- Joins a swinging servo joint to the next limb piece of a fighting robot; used at hips and elbows.
- Datum: the joint axis.
- On the axis, a driven disc and a free disc face outward, 40 mm apart over their faces. Each is 20 mm across, with eight M2 threads on a 14.8 mm circle and a centre screw head of 7.4 mm.
- The next piece is 1.5 mm sheet. Its face lies square to the limb, 21.5 mm from the axis. It has four countersunk holes for M2x4 screws, 30 mm along the axis by 14 mm across, put in from its far side.
- Between the discs is the servo case. Its sides are 16 mm from the axis, and the fork swings up to 100° each way round it.
- Load: 4.1 N m at stall, all of it entering through the driven disc.
- 160 a year.

All the torque comes in at one cheek and leaves through the nearest pair of screws, 14 mm apart: 4.1 / 0.014 = 293 N each. That corner sets the gauge. I estimate 130 MPa there in 2 mm 5052, against a yield of 193, still to be tested. In 1.5 mm it would rise with the square of the thickness to about 230.

The fork is laser-cut and bent to a U, 40 mm inside, with a 2 mm bend radius. The floor's inner face is 19.5 mm from the axis. With the floor 21 mm wide, its edge still clears the case side by 1.4 mm at 100°.

The floor holes are tapped M2, because nuts inside would stand in the way of the case. They come within 2 mm of the bends, one thickness, and bending would pull them out of round, so they are drilled and tapped afterwards, from below. The countersunk heads centre the fork on its neighbour. Both cheeks have the 8.5 mm eye and all eight holes, so either can take the driven disc.

The part in OpenSCAD (millimetres):

```openscad
// Short fork. The origin is in the middle of the floor's inner face; the joint axis runs along x at z = 19.5.

$fn = 96;

STOUT = 2;
M2 = 2.0;
M2_FREE = 2.2;
HORN_PCD = 14.8;
HORN_FACE = 20;
HORN_EYE = 8.5;
FORK_DEPTH = 19.5;
FORK_R = 10.5;
FORK_HOLES = [for (x = [15, -15], y = [7, -7]) [x, y]];

half = HORN_FACE;
depth = FORK_DEPTH;
r = FORK_R;
t = STOUT;
eps = 0.1;

module horn_holes() {
    circle(d = HORN_EYE);
    for (a = [0:45:315])
        rotate(a) translate([HORN_PCD / 2, 0]) circle(d = M2_FREE);
}

// A filled U (x, z) whose lower corners have the given radius about the bend axes.
module trough(radius, height) {
    hull()
        for (s = [1, -1])
            translate([s * (half - t), t]) {
                circle(radius);
                translate([-radius, 0]) square([2 * radius, height]);
            }
}

// The bent sheet, seen along y.
module section() {
    difference() {
        trough(2 * t, depth + r);
        trough(t, depth + r + eps);
    }
}

// The outline of both cheeks (y, z), carried down past the floor.
module cheek() {
    difference() {
        union() {
            translate([-r, -t - eps]) square([2 * r, depth + t + eps]);
            translate([0, depth]) circle(r);
        }
        translate([0, depth]) horn_holes();
    }
}

difference() {
    intersection() {
        rotate([90, 0, 0])
            linear_extrude(2 * (r + eps), center = true) section();
        rotate([90, 0, 90])
            linear_extrude(2 * (half + t + eps), center = true) cheek();
    }
    for (p = FORK_HOLES)
        translate([p[0], p[1], -t - eps]) cylinder(d = M2, h = t + 2 * eps);
}
```
